Each side of a robot's forearm has a belt space under a cast cover, and the joint must keep out coolant mist and grinding dust; two seals per robot make 1,000 a year. The cover's outline is two half circles of 57 mm radius, 330 mm apart, joined by straight sides, and its rim is 5 mm wide. With the rear half circle's centre as datum and x forward, M4 screws pass at (-50, 0), (380, 0) and at x 20, 150 and 280 with y ±50. The cover is to stand 0.8 mm off the milled forearm face when tight, and it is taken off for belt service. On the left face a reducer's flange, 90 mm across and 5 mm high, stands round the front half circle's centre.

With screws up to 130 mm apart, the seal has to take up small errors in two machined faces without needing much force. A flat 1 mm NBR sheet, squeezed to 0.8 mm, gives 20% of compression. NBR resists the coolant and oil, and a loose gasket comes away cleanly at service, which sealant would not.

At 1,000 a year a steel-rule die is cheap and cuts the outline, window and holes in one stroke.

The strip is 5 mm wide, the same as the cover's rim. At each screw it widens inward round a 4.5 mm hole, so at least 2.25 mm of rubber lies all round. The corners where these lobes meet the strip are rounded by 2 mm. The outline is symmetrical, so the same piece fits left and right. On the left, the lobe at the front screw clears the reducer's flange by 0.5 mm.

CAD program (build123d, mm):

```python
"""Cover gasket. The brief's datum, the rear half circle's centre, lies at x = 290 here."""

import math
from build123d import *

WRIST_X = 620
GASKET = 1
CLEARANCE = {3: 3.4, 4: 4.5, 5: 5.5, 6: 6.6, 8: 9, 10: 11, 16: 18}
COVER_X = 290
COVER_R = 57
COVER_SCREW_R = 50


def polar(r, angle):
    return r * math.cos(math.radians(angle)), r * math.sin(math.radians(angle))


def wrap(circles, grow=0):
    """The outline of a band drawn counter-clockwise round circles (x, y, r); a negative radius hollows it."""
    rounds = [(Vector(x, y), r + grow) for x, y, r in circles]
    pairs = list(zip(rounds, rounds[1:] + rounds[:1]))
    normals = [math.degrees(math.atan2((b - a).Y, (b - a).X) - math.acos((ra - rb) / (b - a).length)) for (a, ra), (b, rb) in pairs]
    with BuildSketch() as band:
        with BuildLine():
            for ((a, ra), (b, rb)), before, after in zip(pairs, normals[-1:] + normals, normals):
                sweep = (after - before) % 360 - (360 if ra < 0 else 0)
                ThreePointArc(*[a + polar(ra, before + part * sweep) for part in (0, 0.5, 1)])
                Line(a + polar(ra, after), b + polar(rb, after))
        make_face()
    return band.sketch


COVER_SCREWS = [(COVER_X - COVER_SCREW_R, 0), (WRIST_X + COVER_SCREW_R, 0), *[(x, side * COVER_SCREW_R) for x in (310, 440, 570) for side in (-1, 1)]]


def cover_plan(r):
    return wrap([(COVER_X, 0, r), (WRIST_X, 0, r)])


def pierced(sketch, *holes):
    """The sketch less round holes, given as (spots, diameter)."""
    with BuildSketch() as blank:
        add(sketch)
        for spots, d in holes:
            with Locations(spots):
                Circle(d / 2, mode=Mode.SUBTRACT)
    return blank.sketch


def cover_gasket_plan():
    with BuildSketch() as window:
        add(cover_plan(COVER_R - 5))
        with Locations(COVER_SCREWS):
            Circle(4.5, mode=Mode.SUBTRACT)
        fillet(window.vertices().filter_by(lambda v: min(math.dist((v.X, v.Y), screw) for screw in COVER_SCREWS) < 4.51 and abs(v.Y) > 1
                                           and abs(abs(v.Y) - COVER_SCREW_R) > 0.01), 2)
    with BuildSketch() as plan:
        add(pierced(cover_plan(COVER_R), (COVER_SCREWS, CLEARANCE[4])))
        add(window.sketch, mode=Mode.SUBTRACT)
    return plan.sketch


with BuildPart() as gasket:
    extrude(cover_gasket_plan(), amount=GASKET)

result = gasket.part
```
